The block bolts a 55 N m actuator to its valve and houses the last gear pair. Origin: output axis on the valve face; depths run rearward, in mm.

- Valve face: ISO 5211 F05 (M6 on 50) and F07 (M8 on 70, thread 12 deep), both at 45 degrees; bracket M6 at (±25, ±32.5).
- Output: shaft seal 32 x 4 at the face; bearing 37 x 7, front at 6.5, 1.15 kN; wheel 63 across, front at 15.5.
- Pinion at (38.75, 0): bearing 28 x 8, front at 6.7, 1.45 kN; teeth 19.5 across.
- Housing joint at 38.5, its face from x = -40.5 to 74 and 80 across the bowed sides, which the block continues: M6 x 50 screws at (-35, ±32.5) and (64, ±32), threads 20 deep in the housing; 8 mm hollow dowels, standing 4.5 proud, at the first and last.
- Both bearings are already on their shafts when the block goes on.
- Greased inside, hosed outside. Yearly need: 2,000.

Two of the three screw patterns reach over the gear pocket, and the F07 holes come within 0.9 mm of its floor. Wrought 6061-T6 has no pores to leak there, so the block is milled from flat bar and anodised black. The M8 holes end flat, because a drill point would break through.

The pocket follows wheel and pinion, with 1.5 mm round the wheel. Pocket, bearing seats and dowel holes are cut in one set-up, which holds the 38.75 mm between the axes. The seats are a sliding fit, since the block has to pass over both bearings cold, and each ends 0.2 mm in front of its bearing for end play.

A groove 1.5 deep round the pocket squeezes a 2 mm cord by a quarter. Corner notches 7 mm deep sink the 6 mm screw heads below the valve face.

The model, in CadQuery:

```python
"""Gear block."""

import math
import cadquery as cq

RIM_X0 = -70
RIM_X1 = 76
CROWN = 42
BOW_R = 900
LEAD_IN, EDGE_BREAK = 0.5, 0.3
JOINT_Z = -38.5
POCKET_Z = -14.8
CASE_X0, CASE_INSET, CASE_R = -40.5, 2, 2.5
NOTCH_DEPTH, NOTCH_REACH, NOTCH_R = 7, 5.5, (3.2, 5.5)
BRACKET_X, BRACKET_Y = 50, 65
F05_PCD, F07_PCD = 50, 70  # ISO 5211 F05 (M6) and F07 (M8)
WHEEL_ROOM_R, PINION_ROOM_R = 33, 15
JOINT_SEAL_OFFSET = 2.8
JOINT_GROOVE_W = 2.6
JOINT_GROOVE_DEPTH = 1.5
SEAT_LEDGE, SEAT_RELIEF, SEAL_LEDGE_D = 1.5, 0.5, 28


def both_sides(*points):
    return [(x, side * y) for x, y in points for side in (1, -1)]


def polar(centre, distance, angle):
    return centre[0] + distance * math.cos(math.radians(angle)), centre[1] + distance * math.sin(math.radians(angle))


THREADS = {1.6: (0.35, 1.8), 3: (0.5, 3.4), 4: (0.7, 4.5), 6: (1, 6.6), 8: (1.25, 9)}
DRILL_POINT, TAP_RUN_OUT, REAM_STOCK, REAM_RUN_OUT = 140, 2, 0.2, 0.6
FLANGE_HOLES = {6: [polar((0, 0), F05_PCD / 2, 45 + 90 * k) for k in range(4)] + both_sides((BRACKET_X / 2, BRACKET_Y / 2), (-BRACKET_X / 2, BRACKET_Y / 2)),
                8: [polar((0, 0), F07_PCD / 2, 45 + 90 * k) for k in range(4)]}
FLANGE_TAPS = {6: (10, TAP_RUN_OUT, DRILL_POINT), 8: (12, 1.5, 180)}  # depth, run_out, point
BLOCK_SCREWS = both_sides((-35, 32.5), (64, 32))
BLOCK_DOWEL = (6.5, 8, 10, 5.5, BLOCK_SCREWS[::3])  # bore, d, length, depth, places
DOWEL_PLAY = 0.03
OUTPUT_BALL = (25, 37, 7)  # 6805: 2.6 kN against 1.15
FRONT_BALL = (12, 28, 8)  # 6001: 2.36 kN against 1.45
OUTPUT_SEAT, FRONT_SEAT = OUTPUT_BALL[1], FRONT_BALL[1]  # H7: the gear block slides over both outer rings
END_PLAY = 0.2
OUTPUT_BALL_Z = -13.5
FRONT_BALL_Z = -14.7
OUTPUT_SEAT_DEPTH = OUTPUT_BALL_Z + OUTPUT_BALL[2] + END_PLAY - POCKET_Z
FRONT_SEAT_DEPTH = FRONT_BALL_Z + FRONT_BALL[2] + END_PLAY - POCKET_Z
# module, wheel, pinion, heading, face, width
STAGES = [(1.25, 49, 13, 0, -15.5, 14),
          (1, 54, 12, 148, -51, 8),
          (0.6, 57, 12, 176, -60, 6),
          (0.5, 64, 14, 241, -67, 4),
          (0.5, 64, 14, 277, -72, 4)]
AXES = [(0, 0)]
for _module, _wheel, _pinion, _heading, *_ in STAGES:
    AXES.append(polar(AXES[-1], _module * (_wheel + _pinion) / 2, _heading))
LIP_SEAL, LIP_SEAL_Z = (25, 32, 4), -4.5  # bore, outside, width


def lean(height, angle):
    return height * math.tan(math.radians(angle))


def bowed(inset, x0):
    """The outline of the housing's rim, set in all round; x0 cuts it shorter."""
    x1 = RIM_X1 - inset
    middle = (RIM_X0 + RIM_X1) / 2
    bow = [(x, CROWN - BOW_R + math.sqrt((BOW_R - inset) ** 2 - (x - middle) ** 2)) for x in (x1, middle, x0)]
    under = [(x, -y) for x, y in reversed(bow)]
    return (
        cq.Workplane("XY")
        .moveTo(*bow[0])
        .threePointArc(bow[1], bow[2])
        .lineTo(*under[0])
        .threePointArc(under[1], under[2])
        .close()
    )


def corner_notch(x, y, reach, radius, depth, size=30):
    """A notch that reaches round a screw and runs out into the corner."""
    out = size / 2 - reach
    return (
        cq.Workplane("XY")
        .box(size, size, depth, centered=(True, True, False))
        .edges("|Z")
        .fillet(radius)
        .translate((x + math.copysign(out, x), y + math.copysign(out, y), -depth))
    )


def pocket(height, grow=0):
    """The room of the output wheel and its pinion."""
    large, small = WHEEL_ROOM_R + grow, PINION_ROOM_R + grow
    touch = math.degrees(math.acos((large - small) / AXES[1][0]))
    left, right = [polar(AXES[0], large, a) for a in (touch, 180, -touch)], [polar(AXES[1], small, a) for a in (-touch, 0, touch)]
    return (
        cq.Workplane("XY", origin=(0, 0, JOINT_Z))
        .moveTo(*left[0])
        .threePointArc(left[1], left[2])
        .lineTo(*right[0])
        .threePointArc(right[1], right[2])
        .close()
        .extrude(height)
    )


def turned(points):
    return cq.Workplane("XZ").polyline(points).close().revolve(360, (0, 0, 0), (0, 1, 0))


def drilled_depth(d, depth, run_out=TAP_RUN_OUT):
    """How deep the full diameter of the tap drill goes under a thread."""
    return depth + run_out * THREADS[d][0]


def tapped(d, depth, run_out=TAP_RUN_OUT, point=DRILL_POINT):
    """A tapped hole, the drilled hole under it and the drill's point."""
    drill, drilled = d - THREADS[d][0], drilled_depth(d, depth, run_out)
    return turned([(0, 0), (0, -drilled - lean(drill / 2, 90 - point / 2)), (drill / 2, -drilled), (drill / 2, -depth),
                   (d / 2, -depth), (d / 2, 0)])


def dowel_seat(d, depth, play=0):
    radius, reamed = (d + play) / 2, (d - REAM_STOCK) / 2
    bottom = depth + REAM_RUN_OUT
    return turned([(0, 0), (0, bottom), (reamed, bottom), (reamed, depth),
                   (radius, depth), (radius, EDGE_BREAK), (radius + EDGE_BREAK, 0)])


def circles(body, z, *diameters):
    return body.edges("%CIRCLE").filter(
        lambda edge: abs(edge.Center().z - z) < 1e-3 and any(abs(2 * edge.radius() - d) < 1e-3 for d in diameters)
    )


block = bowed(CASE_INSET, CASE_X0).extrude(JOINT_Z).edges("|Z").fillet(CASE_R)
for screws, radius in zip((BLOCK_SCREWS[:2], BLOCK_SCREWS[2:]), NOTCH_R):
    for x, y in screws:
        block = block.cut(corner_notch(x, y, NOTCH_REACH, radius, NOTCH_DEPTH))
block = block.pushPoints(BLOCK_SCREWS).hole(THREADS[6][1])
for d, points in FLANGE_HOLES.items():
    tap = tapped(d, *FLANGE_TAPS[d])
    for x, y in points:
        block = block.cut(tap.translate((x, y, 0)))

# Gear pocket, seal groove, bearing seats and dowel holes
block = block.cut(pocket(POCKET_Z - JOINT_Z))
groove = pocket(JOINT_GROOVE_DEPTH, JOINT_SEAL_OFFSET + JOINT_GROOVE_W / 2).cut(
    pocket(JOINT_GROOVE_DEPTH, JOINT_SEAL_OFFSET - JOINT_GROOVE_W / 2)
)
block = block.cut(groove)
block = block.pushPoints([(0, 0)]).cboreHole(SEAL_LEDGE_D, LIP_SEAL[1], -LIP_SEAL_Z)
for (x, y), ball, seat, depth in zip(AXES, (OUTPUT_BALL, FRONT_BALL), (OUTPUT_SEAT, FRONT_SEAT), (OUTPUT_SEAT_DEPTH, FRONT_SEAT_DEPTH)):
    floor = cq.Workplane("XY", origin=(x, y, POCKET_Z))
    block = block.cut(floor.circle(seat / 2).extrude(depth))
    block = block.cut(floor.circle(ball[1] / 2 - SEAT_LEDGE).extrude(depth + SEAT_RELIEF))
block = circles(block, POCKET_Z, OUTPUT_SEAT, FRONT_SEAT).chamfer(LEAD_IN)
block = circles(block, 0, LIP_SEAL[1]).chamfer(EDGE_BREAK)
_, dowel_d, _, dowel_depth, dowel_places = BLOCK_DOWEL
for x, y in dowel_places:
    block = block.cut(dowel_seat(dowel_d, dowel_depth, DOWEL_PLAY).translate((x, y, JOINT_Z)))

result = block
```
